To set a mantel clock, the owner turns a small thumb wheel at the back of the movement. This part carries that motion forward to the hands' gearing, and it turns slowly all the time the clock runs. Datum: the shoulder of its bearing pin, z rearward.
- Pin: 1.6 mm thick, tip at z 1.95.
- Mate: a wheel of 45 teeth, module 0.4, 20°, profile shift -0.5, at z 0.45 to 1.45 and 11.6 mm away.
- Second bearing: a 3.16 mm hole in a plate from z 4.55 to 6.05. The plate also has to keep the part on its pin.
- A wheel of 26 mm diameter turns 14.9 mm away at z 6.55 to 7.55.
- The thumb wheel's front face is at z 13.3. It has a 2.7 mm hole, 3 mm deep, with a flat 0.85 mm from the axis.
- Light running, no oil.
- 6,000 a year.

Since the part turns all day, I want low friction without oil: acetal, moulded in one piece from pinion to thumb-wheel seat.

Module and distance give 2 x 11.6 / 0.4 = 58 teeth in all, so the pinion has 13. A shift of +0.5 keeps them from being undercut. The teeth are 1.6 mm long and overlap the mate by 0.3 mm on each side.

A 1.68 mm bore, 2.1 mm deep, runs on the pin. Behind the teeth a 3.9 mm neck ends 0.15 mm before the plate, which so holds the part on its pin.

From there the shaft is 3 mm thick and tapers to 2.8 mm for the mould. The large wheel's rim passes 1.9 mm from the axis, so the shaft clears it by 0.4 mm; a much thicker one would rub.

The end is 2.5 mm thick with a flat 0.75 mm from the axis. It slides into the thumb wheel with 0.1 mm of play all round, which allows for small errors of alignment.

CAD program (FreeCAD, mm):

```python
"""Setting pinion. z runs rearward; the datum, the shoulder of the bearing pin, is at z = 3.05 here."""

from math import acos, cos, degrees, pi, radians, sin, sqrt, tan
import FreeCAD as App
import Part
from FreeCAD import Vector

CASE_H = 17.5
PLATE_Z = 7.6
SHAKE = 0.15
WHEEL_T = 1
SETTING_Z = 3.2
CENTRE_Z = 5
PIVOT_L = 1.8
ARBOR_D = 1.6
PLAY = 0.08
SOCKET_L = PIVOT_L + 2 * SHAKE
THUMB_Z = CASE_H - SHAKE - WHEEL_T
THUMB_SEAT = 3
SETTING_MESH = (13, 45, 11.6)
SETTING_DIR = 132
PRESSURE, SHIFT, THINNING = radians(20), 0.5, 0.12


def polar(r, angle, z):
    return Vector(r * cos(radians(angle)), r * sin(radians(angle)), z)


def level(z):
    return Vector(0, 0, z)


def gear(z, teeth, module, shift, addendum, first):
    """Involute teeth; the first one points along the angle first."""
    base, root, tip = (module * r for r in (teeth / 2 * cos(PRESSURE), teeth / 2 + shift - 1.25, teeth / 2 + shift + addendum))
    mid = (base + tip) / 2

    def flank(r, middle, side):
        a = acos(min(base / r, 1))
        half = (pi / 2 + 2 * shift * tan(PRESSURE) - THINNING) / teeth + tan(PRESSURE) - PRESSURE - tan(a) + a
        return polar(r, middle + side * degrees(half), z)

    outline = []
    for k in range(teeth):
        middle = first + k * 360 / teeth
        outline += [
            Part.LineSegment(flank(root, middle, -1), flank(base, middle, -1)).toShape(),
            Part.Arc(flank(base, middle, -1), flank(mid, middle, -1), flank(tip, middle, -1)).toShape(),
            Part.LineSegment(flank(tip, middle, -1), flank(tip, middle, 1)).toShape(),
            Part.Arc(flank(tip, middle, 1), flank(mid, middle, 1), flank(base, middle, 1)).toShape(),
            Part.LineSegment(flank(base, middle, 1), flank(root, middle, 1)).toShape(),
            Part.LineSegment(flank(root, middle, 1), flank(root, middle + 360 / teeth, -1)).toShape(),
        ]
    return Part.Face(Part.Wire(outline))


def pinion(z, mesh, toward):
    """A mesh's small gear, with a tooth toward its mate."""
    return gear(z, mesh[0], 2 * mesh[2] / (mesh[0] + mesh[1]), SHIFT, 0.8, toward)


def flatted(z, d):
    x = d / 2 - 0.5
    y = sqrt((d / 2) ** 2 - x**2)
    start, end = Vector(x, y, z), Vector(x, -y, z)
    arc = Part.Arc(start, Vector(-d / 2, 0, z), end).toShape()
    return Part.Face(Part.Wire([arc, Part.LineSegment(end, start).toShape()]))


teeth = pinion(SETTING_Z, SETTING_MESH, SETTING_DIR + 180).extrude(Vector(0, 0, CENTRE_Z - 0.2 - SETTING_Z))
hub = Part.makeCylinder(3.9 / 2, PLATE_Z - SHAKE - SETTING_Z, level(SETTING_Z))
socket = Part.makeCylinder((ARBOR_D + PLAY) / 2, SOCKET_L, level(SETTING_Z))
stem_l = THUMB_Z - (PLATE_Z - SHAKE)
stem = Part.makeCone(3 / 2, 3 / 2 - stem_l * tan(radians(0.5)), stem_l, level(PLATE_Z - SHAKE))
seat = flatted(THUMB_Z, 2.5).extrude(Vector(0, 0, THUMB_SEAT))
seat_top = max(seat.Faces, key=lambda face: face.CenterOfMass.z)
seat = seat.makeChamfer(0.3, seat_top.Edges)

result = teeth.fuse(hub).cut(socket).fuse(stem).fuse(seat).removeSplitter()
Part.show(result)
```
